A soft rest between a removable sprayer and the steel deck of a field robot.

- The sprayer stands on two parallel steel rails, each 30 mm wide, centred 135 mm either side of the middle.
- Two identical rests share its 170 kg when full, about two thirds of it on the rear one, with no help counted from the sprayer's bolted feet; allow threefold shock.
- Bolt heads hang 5.3 mm below the rails elsewhere and must never touch the deck.
- Free deck for each rest, from its centre: 60 mm lengthways and 184 mm sideways.
- The rest must stay on the deck when the sprayer is hoisted off.
- Sun, rain and copper spray; a petrol engine stands above.
- 20 a year.

EPDM stands up to sun, water and spray, and sheet needs only a cut outline, so no mould is paid for. Its weakness is petrol, which swells it; spills have to be wiped off.

One piece 360 mm wide reaches under both rails, so there is one pad to place instead of two. At 110 mm long it has 110 × 30 mm under each rail. The rear pad carries about 1110 N on 6600 mm², which is 0.17 MPa, or 0.51 MPa in a threefold shock. That is light for solid rubber.

The thickness is 12 mm. It leaves 6.7 mm under the hanging bolt heads, so the pad can squeeze without the heads meeting the deck. The corners are rounded to 4 mm. The pad is glued to the deck and stays there at changeover.

The model, in build123d:

```python
"""Deck pad."""

from build123d import *

PAD = (110, 360, 12)
X, Y, Z = Vector(1, 0, 0), Vector(0, 1, 0), Vector(0, 0, 1)
AXES = {"x": X, "y": Y, "z": Z}


def about(half, middle=0):
    return middle - half, middle + half


def rectangle(us, vs, r=0):
    return [(us[0], vs[0], r), (us[1], vs[0], r), (us[1], vs[1], r), (us[0], vs[1], r)]


def across(axis, level=0):
    """The sketch plane square to an axis; its coordinates are the other two, in the order x, y, z."""
    return {"x": Plane.YZ.offset(level), "y": Plane.XZ.offset(-level), "z": Plane.XY.offset(level)}[axis]


def outline(plane, corners):
    """A polygon; a third number rounds that corner."""
    with BuildSketch(plane) as sketch:
        Polygon(*[tuple(corner[:2]) for corner in corners], align=None)
        for u, v, *radius in corners:
            if any(radius):
                fillet(sketch.vertices().sort_by_distance((u, v, 0))[0], radius[0])
    return sketch.sketch


def prism(axis, corners, span, mode=Mode.ADD):
    extrude(outline(across(axis, span[0]), corners), span[1] - span[0], dir=AXES[axis], mode=mode)


with BuildPart() as part:
    prism("z", rectangle(about(PAD[0] / 2), about(PAD[1] / 2), 4), (0, PAD[2]))

result = part.part
```
